A short arm swings the screwdriving unit of a fastening robot about a vertical axis. Heights count down from the face of the gear output above it. That output is 52 mm across, with eight M6 threads, 12 mm deep, on a 32 mm circle, and an open middle of 14 mm that must be sealed. Fixed screw heads on the gear, at 31.5 mm radius, end 2.5 mm above the output face.

The tool's upright frame stands 94 mm from the axis. It has M6 screws at ±18 mm, 13 and 53 mm down, and 4 mm dowels at ±18 mm, 33 mm down. An 8 mm stop pin at 44 mm radius, toward the tool, must meet fixed pins that end 6 mm above the output face. The bit, 200 mm out, is pushed up with 150 N. Make 300 a year.

The thrust puts only 30 N m on the arm, but its bending adds to the error at the bit, so I want depth without weight: a box 70 mm high, open below. In A356 a sand casting gives that shape directly, and 300 a year pay for a pattern. Outside draft is 1 degree and inside 2, so the side walls grow from 7.5 mm at the open edge to about 10 mm.

The neck has a second moment of about 80 cm⁴. A mean 23 N m over 94 mm then turns its end by some 0.04 mrad.

The top is milled, with a recess 52 mm wide and 2 mm deep that centres the output and keeps 0.5 mm under the fixed screw heads. A second, shallow recess holds an O-ring. Under the M6 heads 10 mm of metal remains, so M6 x 20 screws reach 10 mm into the gear.

The end wall is at least 20 mm thick for blind M6 threads. Paint covers the unmachined faces.

CAD program (CadQuery, mm):

```python
"""Arm. x and y count from the swivel axis, with the tool toward -y. z counts up from the open underside, so the gear output's face lies at z = 68.
ARM_Z is the underside's height over the robot's foot; the bolt and dowel patterns include it, and it is taken off again where they are drilled."""

import math
import cadquery as cq


def four(a, b, b0=0):
    return [(i * a, b0 + j * b) for i in (-1, 1) for j in (-1, 1)]


def pair(a, b):
    return [(-a, b), (a, b)]


def ring(d, angles):
    return [(d / 2 * math.cos(math.radians(a)), d / 2 * math.sin(math.radians(a))) for a in angles]


PITCH = {3: 0.5, 4: 0.7, 5: 0.8, 6: 1, 8: 1.25}
CLEAR = {3: 3.4, 4: 4.5, 5: 5.5, 6: 6.6, 8: 9, 10: 11}
LEAD_IN = 0.5
DOWEL_SEAT = {3: 2.98, 4: 3.98, 5: 4.98, 8: 7.98}  # reamed under size, so that the pin is pressed in
GEAR_OUTPUT = 52
OUTPUT_BOLTS = ring(32, range(0, 360, 45))
STOP_R = 44
ARM_Z, ARM_H, HUB_D, NECK_W, ARM_END = 263, 70, 82, 56, 94
ARM_WALL, ARM_TOP, ARM_END_WALL, ARM_RECESS, ARM_SEAT = 8, 14, 20, 2, 46
ARM_BOLTS, ARM_DOWELS = four(18, 20, ARM_Z + 35), pair(18, ARM_Z + 35)
OUTPUT_SEAL, SEAL_DEPTH = (17, 1.5), 1.15  # O-ring between the gear's open middle and the arm's screws


def keyhole(d, w, length, blend, corner, z=0):
    """The arm's plan: a hub, and a neck toward -y."""
    r, x = d / 2, w / 2
    # the blend's centre, and the point where it meets the hub
    bx = x + blend
    by = -math.sqrt((r + blend) ** 2 - bx**2)
    hx, hy = bx * r / (r + blend), by * r / (r + blend)
    return (
        cq.Workplane("XY", origin=(0, 0, z))
        .moveTo(corner - x, -length)
        .lineTo(x - corner, -length)
        .tangentArcPoint((x, corner - length), relative=False)
        .lineTo(x, by)
        .tangentArcPoint((hx, hy), relative=False)
        .threePointArc((0, r), (-hx, hy))
        .tangentArcPoint((-x, by), relative=False)
        .lineTo(-x, corner - length)
        .tangentArcPoint((corner - x, -length), relative=False)
        .close()
        .val()
    )


def drafted(d, w, length, blend, corner, height, less):
    """A keyhole that is smaller by less all round at its top."""
    bottom = keyhole(d, w, length, blend, corner)
    top = keyhole(d - 2 * less, w - 2 * less, length - less, blend + less, corner - less, height)
    return cq.Workplane(obj=cq.Solid.makeLoft([bottom, top], True))


def arm_casting():
    """Open below, with 1 degree of draft outside and 2 inside; its end always has 2 mm or more to be milled off."""
    depth = ARM_H - ARM_TOP
    out, lean = ARM_H * math.tan(math.radians(1)), depth * math.tan(math.radians(2))
    outer = drafted(HUB_D - 1, NECK_W - 1, ARM_END + 2, 20, 3, ARM_H, -out)
    inner = drafted(HUB_D - 2 * ARM_WALL, NECK_W - 2 * ARM_WALL, ARM_END - ARM_END_WALL, 20, 8, depth, lean)
    return outer.cut(inner).edges().filter(lambda e: abs(e.Center().z - depth) < 1e-3).fillet(4)


end_stock = (
    cq.Workplane("XY")
    .box(2 * NECK_W, 10, ARM_H, centered=(True, False, False))
    .translate((0, -ARM_END - 10, 0))
)
top = cq.Workplane("XY", origin=(0, 0, ARM_H))
recess = cq.Workplane("XY", origin=(0, 0, ARM_H - ARM_RECESS))
ceiling = cq.Workplane("XY", origin=(0, 0, ARM_H - ARM_TOP))
front = cq.Workplane("XZ", origin=(0, -ARM_END, -ARM_Z))

arm = arm_casting().cut(end_stock)

# the gear output's seat, with its lead-in
arm = (
    arm.copyWorkplane(top)
    .circle(GEAR_OUTPUT / 2)
    .cutBlind(-ARM_RECESS)
    .edges(cq.selectors.NearestToPointSelector((0, 0, ARM_H)))
    .chamfer(LEAD_IN)
)
arm = arm.copyWorkplane(recess).circle(OUTPUT_SEAL[0] / 2 + OUTPUT_SEAL[1]).cutBlind(-SEAL_DEPTH)
arm = arm.copyWorkplane(ceiling).circle(ARM_SEAT / 2).cutBlind(2)

# output bolts and stop pin
arm = arm.copyWorkplane(top).pushPoints(OUTPUT_BOLTS).circle(CLEAR[6] / 2).cutBlind(-ARM_TOP)
arm = arm.copyWorkplane(top).pushPoints([(0, -STOP_R)]).circle(DOWEL_SEAT[8] / 2).cutBlind(-ARM_TOP - 1)

# blind M6 threads, with their core holes three pitches deeper, and dowels
arm = arm.copyWorkplane(front).pushPoints(ARM_BOLTS).circle(6 / 2).cutBlind(-14.5)
arm = arm.copyWorkplane(front).pushPoints(ARM_BOLTS).circle((6 - PITCH[6]) / 2).cutBlind(-14.5 - 3 * PITCH[6])
arm = arm.copyWorkplane(front).pushPoints(ARM_DOWELS).circle(DOWEL_SEAT[4] / 2).cutBlind(-10)

result = arm
```
